This is the floor of the bay where a vending machine hands out its candy.

- It catches drips and crumbs over an electric lift's motor, and bears a dropped candy or a cleaning hand.
- Datum: x right from the cabinet's middle, y back from the door faces, z up from the ground. The floor's top is at z 702.
- It joins the left wall at x -673.5, a divider at x -191.5 and the back wall at y 505. The front frame's rear face is at y 53.5.
- The lift's 26 mm tube stands upright at x -222.5, y 75. The lift is fitted from the front after the floor is in place.
- The lift's motor, 30 mm across, stands upright behind the tube at x -222.5, y 111 and ends at z 698, below the floor. Motor and tube stand on one gear case, whose top is at z 626.
- A door guide on the divider, beside the tube, ends at z 705.
- A sheet sill above the front edge has its underside at z 729.
- Sticky sugar, wiped daily. 200 a year.

Sugar must stay off the motor, yet the lift has to go in later. A 1.5 mm DC01 sheet, laser-cut, bent and powder-coated with the body, does both, with a silicone patch that seals its slot once the lift is in.

Its underside is at z 700.5, which leaves 2.5 mm over the motor. The front edge turns up 25 mm into a lip that keeps crumbs in and stiffens the only edge that isn't backed by a wall. The lip ends at z 725.5, 3.5 mm under the sill.

For the tube I cut a slot 28 mm wide, open to the front, with a round end centred on the tube: 1 mm of room all round. A closed hole would mean threading the lift through from above or below. The lip stops at x -250, short of the slot, so the tube slides straight in. The price is a small opening in front of the tube, which has to be sealed afterwards.

Left open, the slot lets syrup run through that opening and the 1 mm gap round the tube onto the gear case, at the motor's foot. So I close it with a patch of 2 mm silicone rubber, 48 mm wide and 45 mm deep, with a 26 mm hole centred 21 mm from its front edge and a slit from the hole to that edge: it goes round the tube once the lift is in, laps 10 mm onto the sheet at both sides of the slot and behind it, and is stuck down, and closed at the slit and round the tube, with silicone sealant. As the lip is missing here, a bead of the same sealant, 4 mm high, runs along the front edge from the lip to the divider, so that syrup can't run over that edge and back under the patch. The patch can't be much thicker, as the door guide ends 3 mm above the floor. Whoever changes the lift has to cut the patch out and fit a new one.

The part in CadQuery (millimetres):

```python
"""Pickup floor."""

import cadquery as cq

SHEET = 1.5
FOLD = 2 * SHEET
HALF = 675
INSIDE = HALF - SHEET
FRONT_Y = 52
WALL_Y = 505
PICKUP_Z = 702
DIVIDER_X = -190
RAM_U = -208
RAM_V = 31
INNER_Y = 283
RAM_D = 26
TRAY_LIP = 25

near, lip_x = FRONT_Y + SHEET, DIVIDER_X - 60
ram_x, ram_y = DIVIDER_X - SHEET - RAM_V, INNER_Y + RAM_U
under = PICKUP_Z - SHEET

# a tray over the motor of the inner door's lift; only the lift's tube passes it
floor = (
    cq.Workplane("XY", origin=(0, 0, under))
    .polyline([
        (-INSIDE, near + FOLD), (lip_x + FOLD, near + FOLD), (lip_x + FOLD, near), (DIVIDER_X - SHEET, near),
        (DIVIDER_X - SHEET, WALL_Y), (-INSIDE, WALL_Y),
    ])
    .close()
    .extrude(SHEET)
)

# front lip, folded up from the sheet
lip = (
    cq.Workplane("YZ", origin=(-INSIDE, 0, 0))
    .moveTo(near + 3 * SHEET, under)
    .lineTo(near + FOLD, under)
    .tangentArcPoint((near, under + FOLD), relative=False)
    .lineTo(near, under + TRAY_LIP)
    .lineTo(near + SHEET, under + TRAY_LIP)
    .lineTo(near + SHEET, under + FOLD)
    .tangentArcPoint((near + FOLD, PICKUP_Z), relative=False)
    .lineTo(near + 3 * SHEET, PICKUP_Z)
    .close()
    .extrude(lip_x + INSIDE)
)

# a silicone patch seals it once the lift is in
ram_slot = (
    cq.Workplane("XY", origin=(ram_x, ram_y - RAM_D, under))
    .slot2D(3 * RAM_D + 2, RAM_D + 2, 90)
    .extrude(SHEET)
)

result = floor.union(lip).cut(ram_slot)
```
